Design the rear cover of a small motor; it keeps dust and water jets (IP65) off the encoder. Datum: the bracket's rear face on the shaft axis, z rearward, y up.

The bracket is 62 mm across flats; each corner is a flute of 5.5 radius between two lobes of 4.5 radius, whose centres lie 26.5 and 16.5 from the axes. Its corners are notched for screw heads at (26.5, 16.5), (-16.5, 26.5), (-26.5, -16.5) and (16.5, -26.5); each notch starts 3.2 inward of its screw's middle, in x and in y, and runs out to the corner. A 1.5 mm sponge gasket on it, 52.4 bore, must be squeezed to 1. At (-26.5, 16.5) and (26.5, -16.5) the bracket has M3 threads in seats 6 across and 1 deep; M3 × 30 pan screws come from the rear.

Inside are a 51.5 mm encoder, boards to z = 15.6, a socket to 19.9 and thin wires looping to 23.3, within x = ±7 and y = -11 to 17.

A 6.4 mm lead leaves on top, leaning 28° forward of upright. Its rubber sleeve is 8.8 across, with a 12.3 × 10 flange 1.4 thick. Over that goes a 23.4 × 11 × 1 steel plate with two tapping 2 × 5 screws at x = ±8.2, its underside centred at y = 33.8, z = 7.2. The lead may be tugged with 30 N. About 80 °C; 20,000 yearly.

A shell with this many features at 20,000 a year is a moulding. I use PBT-GF30 V0, which stands 80 °C, with 2 mm walls and draft inside and out.

Two collars, 5.7 mm across, reach 2 mm forward into the bracket's seats. They locate the cover and stop it with 1 mm left for the gasket, as long as the screws are tightened to no more than 0.3 N m. That presses each collar's end with about 500 N, or 44 MPa; the 1.2 N m that a steel M3 joint takes would give 176 MPa and crush it. Ribs inside the notched corners press the gasket where the bracket's edge steps in.

Only the wire loops need the full depth. The rear wall therefore stays low, and a band 2.3 mm high, cored from inside, gives them room.

On top, a hump 6.2 mm high has a front slope square to the lead. Its recess leaves 1.2 mm for the 1.4 mm rubber flange, so the plate squeezes it. Pockets core the hump, and two webs between them hold the plate's screws. The 8.5 mm window, tight on the sleeve, and the blind 1.6 mm pilot holes are drilled afterwards, as they lie across the mould's opening.

CAD program (CadQuery, mm):

```python
"""Encoder cover; z = 0 is its front edge, 1 behind the bracket's rear face."""

import math
import cadquery as cq

M3_CLEAR = 3.4
ST2_PILOT = 1.6
BODY = 62
LOBE = (26.5, 16.5)
LOBE_R = BODY / 2 - LOBE[0]
FLUTE_R = LOBE[0] - LOBE[1] - LOBE_R
COVER_SCREWS = [(-LOBE[0], LOBE[1]), (LOBE[0], -LOBE[1])]
NOTCH_R = 3.2
COLLAR_D = 5.7
COLLAR_SEAT = 1
GASKET_ROOM = 1
COVER_L = 23
COVER_WALL, COVER_DRAFT, COVER_EDGE, COVER_COLUMN_D = 2, 2, 0.8, 8.4
ROOM_DRAFT, COVER_CORNER, COVER_ROOT = 1.5, 1.8, 1  # the inside's draft, and its radii along the pull and at the rear wall
SEAL_RIB = 1.7  # presses the gasket on the bracket inside each notch
CROWN, CROWN_H, CROWN_DRAFT = (29, 58), 2.3, 10  # the raised band on the rear face
HUMP_W, HUMP_LEAN, HUMP_H, HUMP_SLOPE, RIDGE_R = 31, 24, 6.2, 28, 3
GLAND_AT, GLAND_SUNK = 6.8, 0.5  # up the hump's front slope, and below it
PLATE, PLATE_R, PLATE_T, PLATE_SCREW_X, PLATE_PLAY = (23.4, 11), 2, 1, 8.2, 0.2
POCKET_W, POCKET_H, POCKET_FLOOR, POCKET_L, POCKET_ROOF, WEB_T = 23.2, 3.6, 0.2, 17.8, 1.5, 3.9  # the hump is cored from under the lead plate
MIDDLE_POCKET_H = 2.2  # lower, to leave a floor for the grommet's flange
WINDOW_D, WINDOW_L, PILOT_L = 8.5, 9, 4.5  # the pilot holes are blind
KEEPER = (12.3, 10)
KEEPER_ROOM = 1.2
KEEPER_PLAY = 0.4


def tan(angle):
    return math.tan(math.radians(angle))


def polar(radius, angle):
    return radius * math.cos(math.radians(angle)), radius * math.sin(math.radians(angle))


SLOPE = cq.Plane(
    origin=(0, BODY / 2 + polar(GLAND_AT, HUMP_SLOPE)[1], polar(GLAND_AT, HUMP_SLOPE)[0]),
    xDir=(-1, 0, 0),
    normal=(0, *polar(1, -HUMP_SLOPE)),
)
GLAND_SEAT = cq.Workplane(SLOPE).workplane(offset=-GLAND_SUNK).plane


def rounded(width, height, radius):
    return cq.Sketch().rect(width, height).vertices().fillet(radius).reset()


def body_outline(inset=0):
    """The outline that frame, bracket, gasket and cover share."""
    (a, b), lobe = LOBE, LOBE_R - inset
    quarter = [(a + lobe, b), (a, b + lobe), (b + lobe, a), (b, a + lobe)]
    outline = cq.Workplane("XY").moveTo(a + lobe, -b)
    for c, s in [(1, 0), (0, 1), (-1, 0), (0, -1)]:
        side, *arcs = [(x * c - y * s, x * s + y * c) for x, y in quarter]
        outline = outline.lineTo(*side)
        for end in arcs:
            outline = outline.tangentArcPoint(end, relative=False)
    return outline.close()


def notches(grow=0):
    """The four corners that the bracket leaves out for the heads of its screws."""
    size = 16
    middle = cq.Location((LOBE[0] - NOTCH_R - grow + size / 2, LOBE[1] - NOTCH_R - grow + size / 2, 0))
    places = [cq.Location((0, 0, 0), (0, 0, 1), turn) * middle for turn in range(0, 360, 90)]
    return cq.Sketch().push(places).rect(size, size).reset().vertices().fillet(NOTCH_R + grow).reset()


HUMP_RIDGE, HUMP_FOOT = HUMP_H / tan(HUMP_SLOPE), BODY / 2 - 3


def hump_block():
    """The hump's leaning sides, before its two slopes are cut."""
    foot = HUMP_W / 2 + (BODY / 2 - HUMP_FOOT) * tan(HUMP_LEAN)
    top = foot - 2 * HUMP_H * tan(HUMP_LEAN)
    return (
        cq.Workplane("XY")
        .polyline([(-foot, HUMP_FOOT), (foot, HUMP_FOOT), (top, HUMP_FOOT + 2 * HUMP_H), (-top, HUMP_FOOT + 2 * HUMP_H)])
        .close()
        .extrude(COVER_L, taper=COVER_DRAFT)
    )


def hump_profile():
    return (
        cq.Workplane("YZ")
        .polyline([(HUMP_FOOT, 0), (BODY / 2, 0), (BODY / 2 + HUMP_H, HUMP_RIDGE), (BODY / 2 - 0.5, COVER_L), (HUMP_FOOT, COVER_L)])
        .close()
        .extrude(HUMP_W, both=True)
        .edges(">Y")
        .fillet(RIDGE_R)
    )


def cover_skin():
    hump = hump_block().intersect(hump_profile())
    crown = (
        cq.Workplane("XY", origin=(0, 0, COVER_L))
        .placeSketch(rounded(*CROWN, 3))
        .extrude(CROWN_H, taper=CROWN_DRAFT)
        .faces(">Z")
        .edges()
        .fillet(COVER_EDGE)
    )
    skin = body_outline().extrude(COVER_L, taper=COVER_DRAFT).faces(">Z").edges().fillet(COVER_EDGE)
    return skin.union(crown).union(hump)


def sharp_corners(outline):
    """The vertices at which an outline turns abruptly; the smooth joints are all level with a lobe's centre."""
    return [v for v in outline.Vertices() if all(abs(abs(at) - centre) > 1e-4 for at in (v.X, v.Y) for centre in LOBE)]


def room_outlines(inset=0):
    """The encoder's room and the pocket behind each rib, from left to right."""
    ribs = notches(SEAL_RIB + inset).face(notches(-inset), mode="s")
    mouth = (
        cq.Sketch()
        .face(body_outline(COVER_WALL + inset).val())
        .face(ribs, mode="s")
        .push(COVER_SCREWS)
        .circle(COVER_COLUMN_D / 2 + inset, mode="s")
        .reset()
    )
    outlines = sorted(mouth, key=lambda face: face.Center().x)
    return [face.fillet2D(COVER_CORNER - inset, sharp_corners(face)).outerWire() for face in outlines]


def cover_room():
    depth = COVER_L - COVER_WALL
    room = cq.Workplane("XY")
    # the encoder's room, and a pocket behind each rib
    for front, rear in zip(room_outlines(), room_outlines(depth * tan(ROOM_DRAFT))):
        hollow = cq.Solid.makeLoft([front, rear.moved(cq.Location((0, 0, depth)))], True)
        room = room.union(cq.Workplane(obj=hollow).faces(">Z").edges().fillet(COVER_ROOT))
    # the crown is cored between the ribs
    core = (
        cq.Workplane("XY", origin=(0, 0, depth - COVER_ROOT))
        .placeSketch(rounded(2 * (LOBE[1] - NOTCH_R - SEAL_RIB) - COVER_ROOT, CROWN[1] - 2 * COVER_WALL, 2))
        .extrude(COVER_ROOT + CROWN_H, taper=CROWN_DRAFT)
        .faces(">Z")
        .edges()
        .fillet(COVER_ROOT)
    )
    return room.union(core)


def cover_moulding():
    # two collars dowel it to the bracket and set the gasket's squeeze
    collars = (
        cq.Workplane("XY")
        .pushPoints(COVER_SCREWS)
        .circle(COLLAR_D / 2)
        .extrude(-GASKET_ROOM - COLLAR_SEAT)
        .faces("<Z")
        .edges()
        .chamfer(0.3)
    )
    moulding = cover_skin().cut(cover_room()).cut(gland_pockets()).union(collars)
    length = COVER_L + GASKET_ROOM + COLLAR_SEAT
    bore = cq.Solid.makeCone(M3_CLEAR / 2, M3_CLEAR / 2 + length * tan(0.6), length)
    for x, y in COVER_SCREWS:
        moulding = moulding.cut(cq.Workplane(obj=bore).translate((x, y, -GASKET_ROOM - COLLAR_SEAT)))
    return moulding


def recess(plane, width, height, radius, depth):
    """A rounded recess in the hump's slope, run out to the front."""
    [outline] = rounded(width, height, radius)
    outline = outline.moved(cq.Location(plane))
    sunk = cq.Solid.extrudeLinear(outline, plane.zDir * depth)
    run_out = cq.Solid.extrudeLinear(outline, cq.Vector(0, 0, -HUMP_RIDGE))
    return cq.Workplane(obj=sunk).union(cq.Workplane(obj=run_out))


def gland_pockets():
    """Recesses for the lead plate and the grommet's flange, which run out to the front, and three pockets behind them; the webs between these take the plate's screws."""
    floor, roof = BODY / 2 + POCKET_FLOOR, BODY / 2 + HUMP_H - POCKET_ROOF
    side_w = POCKET_W / 2 - PLATE_SCREW_X - WEB_T / 2
    side_x = (POCKET_W - side_w) / 2
    pockets = (
        cq.Workplane("XY")
        .pushPoints([(-side_x, floor + POCKET_H / 2), (side_x, floor + POCKET_H / 2)])
        .rect(side_w, POCKET_H)
        .pushPoints([(0, floor + MIDDLE_POCKET_H / 2)])
        .rect(2 * PLATE_SCREW_X - WEB_T, MIDDLE_POCKET_H)
        .extrude(POCKET_L, taper=0.6)
    )
    under_roof = (
        cq.Workplane("YZ")
        .polyline([(roof, 0), (roof, HUMP_RIDGE), (roof - HUMP_H - 0.5, COVER_L), (roof - HUMP_H - 0.5, 0)])
        .close()
        .extrude(POCKET_W, both=True)
    )
    seat = recess(GLAND_SEAT, *[side + PLATE_PLAY for side in PLATE], PLATE_R, PLATE_T + GLAND_SUNK)
    keeper_seat = cq.Workplane(GLAND_SEAT).workplane(offset=-KEEPER_ROOM).plane
    keeper = recess(keeper_seat, *[side + KEEPER_PLAY for side in KEEPER], 1, KEEPER_ROOM)
    return pockets.intersect(under_roof).union(seat).union(keeper)


cover = (
    cover_moulding()
    .copyWorkplane(cq.Workplane(GLAND_SEAT))
    .hole(WINDOW_D, WINDOW_L)
    .pushPoints([(-PLATE_SCREW_X, 0), (PLATE_SCREW_X, 0)])
    .hole(ST2_PILOT, PILOT_L)
)

result = cover
```
